Please design one small bearing block that serves in four places on a pool robot: two carry the lid's hinge pins, two the trunnions of its latch. That makes 160,000 a year.

Measure from the pivot axis. The hinge pin is 4 mm thick and 12 long, and passes through a lug of the lid up to 4.2 mm wide, in the middle of the block. Ridges on the pin's middle third, 4.15 mm across, grip the lug; the pin goes in from the side, so they pass through the block's bore first. The latch's trunnions are 4.1 mm at their thickest. The block hangs under two round bosses, 7.4 mm across with 2.9 mm pilot holes, which stand 15 and 27 mm behind the axis and end 2 mm below it. Each takes a 3.5 x 10 mm screw from below, with a head 6.6 mm across. Between them, 19 to 23 mm behind the axis, the latch rests on the block's top, so keep that flat.

Someone leaning on the open lid puts 50 N downward on each hinge pin. It all runs wet in chlorinated water, without grease.

The pivot overhangs the first screw by 15 mm, so 50 N bends the block with 750 N·mm there. A plain 3 mm floor, 12 mm wide less the 3.9 mm screw hole, would see 750 / 12 = 62 MPa, about where acetal yields. Two keels beside the screws, 2.2 mm thick and 7 deep, bring that down to about 9 MPa, and the screwdriver still gets in between them.

In front the block is a fork. Its cheeks are 3.7 mm thick and leave 4.6 mm for the lug. One 4.25 mm bore through both takes either the pin or a trunnion with some play.

Acetal runs on steel and on acetal in water without grease. The block is injection moulded; a single side pin forms the bore in both cheeks, so they line up. The top is flat, 2 mm below the axis, for the bosses and the latch.

The model, in CadQuery:

```python
"""Hinge block. Fork with a bore for a pin, for the lid's hinge and for the latch. Two keels beside the screws bear the push on the open lid."""

import math
import cadquery as cq

LEAN = 0.018  # floor, cheeks and keels, as a slope
SMALL_CLEAR = 3.9
SMALL_WELL = 7.6
HINGE_PIN = 4
LUG_W = 4
BLOCK_HOLES = (15, 27)
BLOCK_UNDER = -5
BLOCK_TOP = -2
BLOCK_KEEL = -12


def walls(plane, x0, x1, inner, outer, height):
    """Two leaning walls, one on each side, that narrow away from the plane."""
    x, y = (x0 + x1) / 2, (inner + outer) / 2
    return plane.pushPoints([(x, -y), (x, y)]).rect(x1 - x0, outer - inner).extrude(height, taper=TAPER)


TAPER = math.degrees(math.atan(LEAN))
gap, width, end = LUG_W / 2 + 0.3, LUG_W / 2 + 4, BLOCK_HOLES[1] + 5
upward = cq.Workplane("XY", origin=(0, 0, BLOCK_UNDER))
downward = upward.workplane(invert=True)

floor = (
    upward.center((7 + end) / 2, 0)
    .rect(end - 7, 2 * width)
    .extrude(BLOCK_TOP - BLOCK_UNDER, taper=TAPER)
)

cheek = [(-4.6, BLOCK_UNDER), (-4.4, 4.5), (4, 4.5), (10.4, 1.5), (10.6, BLOCK_UNDER)]
cheeks = cq.Workplane("XZ").polyline(cheek).close().extrude(8, both=True)
for (x, z), radius in zip(cheek[1:4], (4.2, 6, 1)):
    cheeks = cheeks.edges("|Y").edges(cq.selectors.NearestToPointSelector((x, 0, z))).fillet(radius)
cheeks = cheeks.intersect(walls(upward, -8, 12, gap, width, 6 - BLOCK_UNDER))

keel = [
    (-4.6, BLOCK_UNDER),
    (8, BLOCK_KEEL),
    (BLOCK_HOLES[0] + 5, BLOCK_KEEL),
    (end - 0.2, BLOCK_UNDER - 2),
    (end, BLOCK_UNDER),
]
keels = (
    cq.Workplane("XZ")
    .polyline(keel)
    .close()
    .extrude(8, both=True)
    .intersect(walls(downward, -8, end + 2, SMALL_WELL / 2, width, BLOCK_UNDER - BLOCK_KEEL + 1))
)

pin = cq.Workplane("XZ").circle((HINGE_PIN + 0.25) / 2).extrude(width + 1, both=True)
screws = (
    cq.Workplane("XY", origin=(0, 0, -6))
    .pushPoints([(x, 0) for x in BLOCK_HOLES])
    .circle(SMALL_CLEAR / 2)
    .extrude(6)
)

result = floor.union(cheeks).union(keels).cut(pin).cut(screws)
```
